Needed: 30 oil lines a year, each from a metering valve low on a machine column to a drip nozzle on its top, which oils a cam inside.

Coordinates in mm from the cutter's axis at floor level, x forward, z up:
- valve socket: mouth (-842, 330, 1030), facing -x
- nozzle socket: mouth (-352, 0, 2127), facing -x
- both sockets: tube 6 outside, 8 deep, nut and olive
- column: back x = -860, side y = 320, top z = 2115
- a belt guard on the back covers y = ±235 from z = 1370 to 2040
- clamp grooves at y = 260, 12 off the surface: on the back at z = 1250, 1640 and 2030, on the top at x = -660 and -440
- other tubes lie at y = 250 and 270; on the top, only the one at 270 runs on forward

The valve gives 0.1 cm³ a shot at up to 20 bar.

The belt guard bars the direct way up, so the line climbs beside it at y = 260 and crosses on the column's top. It is copper tube, 6 x 1, bent cold to a radius of 12.

It leaves the valve 38 mm backward, steps in 70 mm, and rises 1,097 mm. On the top it runs 480 mm forward and only then turns inward. The tube at 250 has already left by then, and the one at 270 lies outside, so none of them cross.

The nozzle's socket faces back, so the line ends in a 48 mm leg pointing forward. After its bend, 28 mm stay straight outside the socket for the nut.

The cut length is about 1,967 mm. The 4 mm bore holds 25 cm³, or some 250 shots, so the line must be filled at assembly or the cam starts dry.

The model, in OpenSCAD:

```openscad
// Cam pipe.

$fn = 96;

function middle(span) = (span[0] + span[1]) / 2;

FOOT_X = [-860, -260];
COLUMN_W = 640;
COLUMN_TOP = 2115;
CAM_Z = [-345, -315];
DISTRIBUTOR_AT = [-800, COLUMN_W / 2, 1000];
DISTRIBUTOR_PITCH = 20;
DRIP_AT = [middle(CAM_Z), 0, COLUMN_TOP];
PIPE_D = 6;  // copper tube: its bends, and its axis off the column
PIPE_WALL = 1;
PIPE_R = 12;
PIPE_OFF = 12;
PIPE_SOCKET = 8;
ELBOW_REACH = 22;
METER_REACH = 42;
PIPE_LANES = [250, 260, 270];

function unit(v) = v / norm(v);

// Stations [point, direction] along a line with its square corners rounded to r.
function rounded(line, r, steps) = [
    [line[0], unit(line[1] - line[0])],
    for (k = [1 : len(line) - 2])
        let (u = unit(line[k] - line[k - 1]), v = unit(line[k + 1] - line[k]))
            for (s = [0 : steps])
                let (a = 90 * s / steps)
                    [line[k] + r * (v - u) + r * (u * sin(a) - v * cos(a)),
                     u * cos(a) + v * sin(a)],
    [line[len(line) - 1], unit(line[len(line) - 1] - line[len(line) - 2])]
];

// A direction square to the path, carried along it without twist.
function side(path, i, first) =
    i == 0 ? first :
    let (n = side(path, i - 1, first), u = path[i - 1][1], v = path[i][1])
        n - (n * v) / (1 + u * v) * (u + v);

// Round tube, bent to a centre-line radius r. first: a direction square to its first leg.
module bent_tube(d, line, r, bore, first = [0, 0, 1]) {
    path = rounded(line, r, $fn / 4);
    last = len(path) - 1;
    sides = [for (i = [0 : last]) side(path, i, first)];
    // out along the skin, and back along the bore
    rings = concat([for (i = [0 : last]) [i, d / 2]],
                   [for (i = [last : -1 : 0]) [i, bore / 2]]);
    count = len(rings);
    points = [
        for (ring = rings)
            let (p = path[ring[0]], n = sides[ring[0]], b = cross(p[1], n))
                for (j = [0 : $fn - 1])
                    let (a = 360 * j / $fn)
                        p[0] + ring[1] * (n * cos(a) + b * sin(a))
    ];
    faces = [
        for (i = [0 : count - 1], j = [0 : $fn - 1])
            let (i2 = (i + 1) % count, j2 = (j + 1) % $fn)
                [i * $fn + j, i2 * $fn + j, i2 * $fn + j2, i * $fn + j2]
    ];
    polyhedron(points, faces, convexity = 10);
}

// Corners of a pipe from a metering valve to an elbow. It follows its lane up the column's back,
// and crosses over on the column's top. approach: the length of the leg that ends in the elbow.
function oil_line(valve, lane, elbow, approach) =
    let (start = DISTRIBUTOR_AT + [PIPE_SOCKET - METER_REACH, 10, (valve - 2.5) * DISTRIBUTOR_PITCH],
         end = elbow + [PIPE_SOCKET - ELBOW_REACH, 0, PIPE_OFF],
         last = end - [approach, 0, 0],
         back = FOOT_X[0] - PIPE_OFF,
         y = PIPE_LANES[lane])
    [start,
     [back, start[1], start[2]],
     [back, y, start[2]],
     [back, y, last[2]],
     [last[0], y, last[2]],
     last,
     end];

bent_tube(PIPE_D, oil_line(4, 1, DRIP_AT, approach = 48), PIPE_R, bore = PIPE_D - 2 * PIPE_WALL);
```
